- Takes a servo motor's torque to the gear that rolls a robot's wrist.
- Datum: the motor's flange face, distances along its shaft.
- Motor shaft: 22 mm across, from a shoulder at 12 mm to its end at 58 mm; key 6 × 6 × 36 mm centred at 34 mm; M8 thread in the end.
- Driven gear: module 2, 74 teeth, 20°, its teeth from 66 to 84 mm. Centre distance 100 mm.
- Torque 14.3 N m rated, about 23 N m peak, both ways, at up to 3,000 rpm.
- Greased. The maker can't grind gear flanks, and total backlash should stay near 0.1 mm.
- 100 a year.

The 100 mm centre distance and 74 teeth leave 26 teeth for the pinion. The driven gear begins 8 mm beyond the end of the motor shaft, so the pinion has to reach out: it is 72 mm long, with a 36 mm hub on the shaft and 18 mm of teeth at the far end.

The peak puts 23 / 0.026 = 885 N on the teeth, modest for case-hardened 16MnCr5. The flanks stay as hobbed and hardened, and each tooth is 0.05 mm thin, which gives half of the backlash allowed.

Only the bore is ground, to 22.03 mm, so that the overhung teeth run true. The keyway goes right through for the broach and leaves 4.2 mm of hub above it. The bore is open at the toothed end, so a long M8 screw and a washer on the end face can pull the pinion against the shaft's shoulder.

CAD program (CadQuery, mm):

```python
"""Axis 4 pinion."""

import math
import cadquery as cq

EDGE = 0.5
SLIP = 0.06
BACKLASH = 0.05
WRIST_KEY = (6, 6, 36, 3.5)
KEY_ROOM = 0.3
WRIST_SHAFT = 22
SHAFT_SHOULDER = 12
WRIST_MODULE, WRIST_FACE, PINION_HUB = 2, 18, 36
WRIST_PAIRS = {4: (74, 26, 66), 5: (66, 34, 44), 6: (60, 40, 22)}


def keyway_top(d, key):
    return d / 2 - key[3] + key[1] + KEY_ROOM


def teeth(plane, module, count, pressure=20, addendum=1, dedendum=1.25, backlash=BACKLASH):
    """The outline of a spur gear, with a tooth on +x."""
    pitch = module * count / 2
    base, tip, root = pitch * math.cos(math.radians(pressure)), pitch + addendum * module, pitch - dedendum * module
    flank = [max(base, root), (max(base, root) + tip) / 2, tip]

    def point(r, tooth, side, like=None):
        roll = [math.acos(base / q) for q in (pitch, like or r)]
        half = (math.pi * module / 2 - backlash) / (2 * pitch) + math.tan(roll[0]) - roll[0] - math.tan(roll[1]) + roll[1]
        angle = 2 * math.pi * tooth / count + side * half
        return r * math.cos(angle), r * math.sin(angle)

    outline = plane.moveTo(*point(flank[0], 0, -1))
    for k in range(count):
        outline = (
            outline.threePointArc(point(flank[1], k, -1), point(tip, k, -1))
            .lineTo(*point(tip, k, 1))
            .threePointArc(point(flank[1], k, 1), point(flank[0], k, 1))
        )
        if root < base:
            outline = outline.lineTo(*point(root, k, 1, base)).lineTo(*point(root, k + 1, -1, base))
        if k < count - 1:
            outline = outline.lineTo(*point(flank[0], k + 1, -1))
    return outline.close()


axis = 4

_, count, z0 = WRIST_PAIRS[axis]
z1 = z0 + WRIST_FACE

hub = (
    cq.Workplane("XY", origin=(0, 0, SHAFT_SHOULDER))
    .circle(PINION_HUB / 2)
    .extrude(z0 - SHAFT_SHOULDER)
    .faces("<Z").edges().chamfer(EDGE)
)
rim = (
    cq.Workplane("XY", origin=(0, 0, z0))
    .circle(WRIST_MODULE * (count + 2) / 2)
    .extrude(WRIST_FACE)
    .edges("%CIRCLE").chamfer(EDGE)
)
blank = (
    hub.union(rim)
    .faces("<Z").workplane(origin=(0, 0, SHAFT_SHOULDER))
    .hole(WRIST_SHAFT + SLIP / 2)
    .edges("%CIRCLE").edges(cq.selectors.RadiusNthSelector(0)).chamfer(EDGE)
)

gaps = teeth(
    cq.Workplane("XY", origin=(0, 0, z0)).circle(WRIST_MODULE * (count + 4) / 2),
    WRIST_MODULE,
    count,
).extrude(WRIST_FACE)

# Through the hub, on the +x side.
keyway = cq.Workplane("XY", origin=(0, 0, SHAFT_SHOULDER)).box(
    keyway_top(WRIST_SHAFT, WRIST_KEY), WRIST_KEY[0], z1 - SHAFT_SHOULDER, centered=(False, True, False)
)

result = blank.cut(gaps).cut(keyway)
```
